This is the floor of a camera drone's flat body, 120 a year, for dry outdoor use. From the body's centre (x across, y to the tail, mm) it takes M3 screws for arm mounts at (±55, ±20) and (±62, ±35), posts at (±19, −145), (±19, −108), (±21, 108) and (±21, 158), two controllers on 30.5 squares at (0, ±63) and a power board at (±24.5, ±31.5); M2 screws for a video unit on a 25.5 square at (0, −120) and nose cheeks at (±12, −141) and (±12, −158); and 15 mm feet, screwed from below, at (±46, ±64). The mounts' soles reach x = ±86 and pull outward with up to 960 N a side, the boards need air from below, and propellers sweep beyond x = ±67 at y = ±120.

The plate carries bare boards and an in-plane pull, so I want a flat, insulating sheet: phenolic laminate, 3 mm thick, routed in one outline with all its holes.

It is 172 mm wide only where the arm mounts stand. Beyond y = ±102 it narrows to 55 mm, which leaves 39 mm to the propellers' sweep. In between, the edge runs just outside the feet.

Five windows of 20 x 22 mm let air up to the boards. Two of them lie between the arm mounts, so I check the strip there: 80 mm less two windows of 22 mm leaves 36 mm, and 960 N on 36 x 3 mm is 9 MPa, low for this laminate.

M3 screws get 3.2 mm holes and M2 screws 2.2 mm. The feet's holes are 4.2 mm, for press nuts, so that a worn foot comes off from below without opening the body.

The model, in CadQuery:

```python
"""Bottom plate."""

import cadquery as cq

CLEAR2 = 2.2
CLEAR3 = 3.2
ROOT_TOE = 86
ROOT_SCREWS = ((55, 20), (62, 35))
PLATE = 3
BODY_EDGE = ((15, -163, 3), (27.5, -139, 15), (27.5, -102, 20), (46, -84, 8), (62, -49, 20), (ROOT_TOE, -25, 3),
             (ROOT_TOE, 25, 3), (62, 49, 20), (46, 84, 8), (27.5, 102, 20), (27.5, 166, 8))  # x, y, corner radius
STANDOFFS = ((19, -145), (19, -108), (21, 108), (21, 158))
FOOT_AT = (46, 64)
PRESS_NUT_HOLE = 4.2
VENT = (20, 22, 4)  # windows that let air up to the boards: x, y, corner radius
BOTTOM_VENTS_Y = (-63, -14, 14, 63, 100)
CHEEK_X, CHEEK_T, CHEEK_SCREW_Y = 10, 4, (-141, -158)
STACK = 30.5
ESC_Y = 63
PDB_HOLES = (49, 63)
VIDEO_Y = -120
VIDEO_HOLES = 25.5


def both_sides(points):
    return [(side * x, y) for x, y in points for side in (1, -1)]


def four_corners(x, y):
    return both_sides([(x, -y), (x, y)])


def rounded(corners):
    """A plate with an outline of (x, y, radius) corners."""
    shape = cq.Workplane("XY").polyline([(x, y) for x, y, _ in corners]).close().extrude(PLATE)
    for x, y, radius in corners:
        shape = shape.edges(cq.selectors.NearestToPointSelector((x, y, PLATE / 2))).fillet(radius)
    return shape


def symmetric(half):
    return rounded([*half, *[(-x, y, radius) for x, y, radius in reversed(half)]])


ROOT_HOLES = [hole for x, y in ROOT_SCREWS for hole in four_corners(x, y)]
STACK_HOLES = four_corners(STACK / 2, STACK / 2)
ESC_HOLES = [(x, y + centre) for centre in (-ESC_Y, ESC_Y) for x, y in STACK_HOLES]
PDB_POSTS = four_corners(PDB_HOLES[0] / 2, PDB_HOLES[1] / 2)
VIDEO_POSTS = four_corners(VIDEO_HOLES / 2, VIDEO_HOLES / 2)
CHEEK_HOLES = both_sides([(CHEEK_X + CHEEK_T / 2, y) for y in CHEEK_SCREW_Y])
FEET = four_corners(*FOOT_AT)

vents = (
    cq.Workplane("XY")
    .pushPoints([(0, y) for y in BOTTOM_VENTS_Y])
    .rect(VENT[0], VENT[1])
    .extrude(PLATE)
    .edges("|Z")
    .fillet(VENT[2])
)

plate = symmetric(BODY_EDGE).cut(vents)
for points, diameter in (
    ([*both_sides(STANDOFFS), *ROOT_HOLES, *ESC_HOLES, *PDB_POSTS], CLEAR3),
    ([*CHEEK_HOLES, *[(x, y + VIDEO_Y) for x, y in VIDEO_POSTS]], CLEAR2),
    (FEET, PRESS_NUT_HOLE),
):
    plate = plate.cut(cq.Workplane("XY").pushPoints(points).circle(diameter / 2).extrude(PLATE))

result = plate
```
